A presser foot rides on the cloth round a moving blade. The yoke joins its bowl to two guide rods and a lifting cylinder, and keeps a ball bearing in the bowl.

Datum: the bearing's axis and top face, level with the bowl's rim.
- Bearing: 65 mm outside. Its inner ring, up to 57.5 mm across, turns and must stay free.
- A turning neck of 54 mm passes through. Its 80 mm flange begins 6 mm up.
- Bowl: 130 mm across, with three M4 threads on a 100 mm circle at 60, 180 and 300 degrees.
- Guide rods, 16 mm, stand on top at (30, 70) and (30, -70). The cylinder's rod is at (62, 48). Each takes an M5 screw from below.
- Springs 21 mm across sit round the guide rods and push down with up to 57 N each. The cylinder pulls up with 155 N.
- Lint and constant handling.

Only 6 mm is free between the bearing and the turning flange, so the yoke is a flat plate of 5 mm, with 1 mm to spare. As a flat profile with plain holes it is laser-cut. It is 304 stainless, because any coating would rub off in use.

The 61 mm bore does two jobs. It laps 2 mm over the bearing's outer ring and holds it down, and it clears the inner ring and the neck.

Round the bore is a disc of 112 mm for the bowl screws. Three tapered arms run out to the rods and end in a 12 mm radius, wide enough to seat the springs. At the disc's edge the cylinder's arm is 35 mm wide, and 155 N acts 22 mm further out, which gives 24 MPa. The arm of the guide rod beside it is the most loaded. The cylinder pulls 58 mm off the middle between the two rods, and each rod takes about half of that 8.9 N m. With the spring's 57 N at 20 mm, 5.6 N m bends an arm 34.5 mm wide, which gives 39 MPa. 304 yields at about 200 MPa, so both arms hold.

CAD program (build123d, mm):

```python
"""Foot yoke. The bearing's top face, on which the yoke lies, is at z = 87; the bearing's axis is z."""

import math
from functools import cache
from build123d import *

PITCH = {3: 0.5, 4: 0.7, 5: 0.8, 6: 1, 8: 1.25, 10: 1.5, 12: 1.75, 14: 2, 20: 2.5}
CLEARANCE = {3: 3.4, 4: 4.5, 5: 5.5, 6: 6.6, 8: 9, 10: 11, 12: 13.5, 14: 16}
CAP_HEAD = {3: 5.5, 4: 7, 5: 8.5, 6: 10, 8: 13, 10: 16, 12: 18, 14: 21}
BUTTON_HEAD = {3: 5.7, 4: 7.6, 5: 9.5, 6: 10.5, 8: 14}
KEY_SIZE = {3: 2.5, 4: 3, 5: 4, 6: 5, 8: 6, 10: 8, 12: 10, 14: 12}
YOKE_ZS = (87, 92)
FOOT_RODS = [(30, -70), (30, 70)]
FOOT_CYLINDER = (62, 48)
X, Y, Z = Vector(1, 0, 0), Vector(0, 1, 0), Vector(0, 0, 1)
ADD = Mode.ADD
CUT = Mode.SUBTRACT
MACHINE = Location()


def facing(at, way, x_dir=None):
    """A place at a point, with its z along way."""
    way = Vector(way).normalized()
    return Location(Plane(origin=Vector(at), x_dir=x_dir or (X if abs(way.X) < 0.9 else Y).cross(way).cross(-way), z_dir=way))


def ring(d, count, start=0):
    return [(d / 2 * math.cos(a), d / 2 * math.sin(a)) for a in (math.radians(start + 360 * k / count) for k in range(count))]


def outline(corners):
    """The face within corners (u, v) or (u, v, radius)."""
    points, bends = [Vector(c[0], c[1]) for c in corners], []
    for k, corner in enumerate(corners):
        p, r = points[k], corner[2] if len(corner) > 2 else 0
        a, b = (points[k - 1] - p).normalized(), (points[(k + 1) % len(points)] - p).normalized()
        half = math.radians(a.get_angle(b)) / 2
        bends.append([p + a * (r / math.tan(half)), p + (a + b).normalized() * (r / math.sin(half) - r), p + b * (r / math.tan(half))] if r else [p])
    edges = []
    for bend, after in zip(bends, bends[1:] + bends[:1]):
        if len(bend) == 3:
            edges.append(Edge.make_three_point_arc(*bend))
        if (after[0] - bend[-1]).length > 1e-5:
            edges.append(Edge.make_line(bend[-1], after[0]))
    return Face(Wire(edges))


def slab(view, span, corners, mode=ADD):
    """Extrudes an outline (or a face) drawn in the view "xy", "xz" or "yz" over a span of the third axis."""
    plane, way = {"xy": (Plane.XY, Z), "xz": (Plane.XZ, Y), "yz": (Plane.YZ, X)}[view]
    low, high = sorted(span)
    face = outline(corners) if isinstance(corners, list) else corners
    extrude(Pos(way * low) * (plane * face), amount=high - low, dir=way, mode=mode)


def turned(profile, at=(0, 0, 0), way=Z, mode=ADD):
    """Revolves a profile of (diameter, height) or (diameter, height, radius) about way."""
    face = Plane.XZ * outline([(d / 2, *rest) for d, *rest in profile])
    revolve(facing(at, way) * face, Axis(at, way), mode=mode)


def sleeve(bore, d, zs, edge=0, mode=ADD):
    """A ring about z with chamfered edges."""
    z0, z1 = zs
    inside = [(bore + 2 * edge, z1), (bore, z1 - edge), (bore, z0 + edge), (bore + 2 * edge, z0)] if bore and edge else [(bore, z1), (bore, z0)]
    turned(([(d - 2 * edge, z0), (d, z0 + edge), (d, z1 - edge), (d - 2 * edge, z1)] if edge else [(d, z0), (d, z1)]) + inside, mode=mode)


def wrap(a, b, ra, rb):
    """The face inside a band that runs round two wheels."""
    a, b = Vector(*a), Vector(*b)
    way = (b - a).normalized()
    lean = (ra - rb) / (b - a).length
    left, right = (way * lean + Z.cross(way) * (side * math.sqrt(1 - lean ** 2)) for side in (1, -1))
    return Face(Wire([Edge.make_three_point_arc(a + left * ra, a - way * ra, a + right * ra), Edge.make_line(a + right * ra, b + right * rb),
                      Edge.make_three_point_arc(b + right * rb, b + way * rb, b + left * rb), Edge.make_line(b + left * rb, a + left * ra)]))


class Screws:
    """Like screws: their size, the grip that they clamp, the seats of their heads and the way that they point."""

    def __init__(self, d, length, grip, seats, way, kind="ISO4762"):
        self.d, self.length, self.grip, self.kind = d, length, grip, kind
        self.standard = f"{kind} M{d}x{length}"
        self.places = [facing(seat, -Vector(way(seat) if callable(way) else way)) for seat in seats]

    def on(self, places):
        """The same screws on each of several places."""
        others = Screws(self.d, self.length, self.grip, [], Z, self.kind)
        others.places = [place * own for place in (places if isinstance(places, list) else [places]) for own in self.places]
        return others

    def part(self):
        return make_screw(self.kind, self.d, self.length)

    def depth(self):
        """How far below the seat the tap goes."""
        return self.length + math.ceil(2 * PITCH[self.d])

    def threads(self, place=MACHINE, first=None, through=None):
        """The tapped holes of a bought piece that stands at place."""
        end = self.grip + through if through else self.depth()
        point = lambda own, z: list((place.inverse() * own * Pos(0, 0, -z)).position)
        return [{"male": False, "d": self.d, "pitch": PITCH[self.d], "from": point(own, self.grip), "to": point(own, end)} for own in self.places[:first]]


def holes(screws, profile, place):
    with BuildPart(mode=Mode.PRIVATE) as tool:
        turned([(0, -profile[0][1])] + [(d, -z) for d, z in profile] + ([(0, -profile[-1][1])] if profile[-1][0] else []))
    with Locations(*[place.inverse() * own for own in screws.places]):
        add(tool.part, mode=CUT)


def drill(screws, place=MACHINE, sunk=0):
    """Clearance holes in a piece that stands at place; sunk is how far the heads lie below its face."""
    d, head = CLEARANCE[screws.d], CAP_HEAD[screws.d] + 1
    if screws.kind == "ISO10642":
        mouth = [(2.24 * screws.d + 2 * sunk, -sunk), (d, (2.24 * screws.d - d) / 2)]
    else:
        mouth = [(head, -sunk), (head, 0), (d, 0)] if sunk else [(d, -1)]
    holes(screws, mouth + [(d, screws.grip + 0.5)], place)


BOWL_SCREWS = Screws(4, 12, 5, [(x, y, YOKE_ZS[1]) for x, y in ring(100, 3, 60)], -Z)  # a driver passes the 80 mm turning flange
FOOT_ROD_SCREWS = Screws(5, 16, 5, [(x, y, YOKE_ZS[0]) for x, y in FOOT_RODS + [FOOT_CYLINDER]], Z)


@cache
def make_screw(kind, d, length):
    tip = [(0, -length), (0.8 * d, -length), (d, 0.1 * d - length)]
    with BuildPart() as screw:
        if kind == "ISO4017":
            turned(tip + [(d, 0), (0, 0)])
            slab("xy", (0, 0.64 * d), ring(1.6 * d / math.cos(math.pi / 6), 6))
            return screw.part
        if kind == "DIN653":
            turned(tip + [(d, 0), (4 * d, 0), (4 * d, 0.8 * d), (0, 0.8 * d)])
            return screw.part
        if kind == "ISO4762":
            turned(tip + [(d, 0), (CAP_HEAD[d], 0), (CAP_HEAD[d], d), (0, d)])
            top, key = d, KEY_SIZE[d]
        elif kind == "ISO7380":
            turned(tip + [(d, 0), (BUTTON_HEAD[d], 0), (BUTTON_HEAD[d], 0.15 * d), (d, 0.55 * d), (0, 0.55 * d)])
            top, key = 0.55 * d, 0.62 * d
        elif kind == "ISO10642":
            turned(tip + [(d, -0.62 * d), (2.24 * d, 0), (0, 0)])
            top, key = 0, 0.62 * d
        else:
            turned(tip + [(d, 0), (0, 0)])
            top, key = 0, 0.5 * d
        slab("xy", (top - 0.4 * d, top), ring(key / math.cos(math.pi / 6), 6), CUT)
    return screw.part


with BuildPart() as yoke:
    sleeve(0, 112, YOKE_ZS)
    for at in FOOT_RODS + [FOOT_CYLINDER]:
        slab("xy", YOKE_ZS, wrap((0, 0), at, 30, 12))
    sleeve(0, 61, YOKE_ZS, mode=CUT)  # its edge holds the bearing's outer ring
    drill(BOWL_SCREWS)
    drill(FOOT_ROD_SCREWS)

result = yoke.part
```
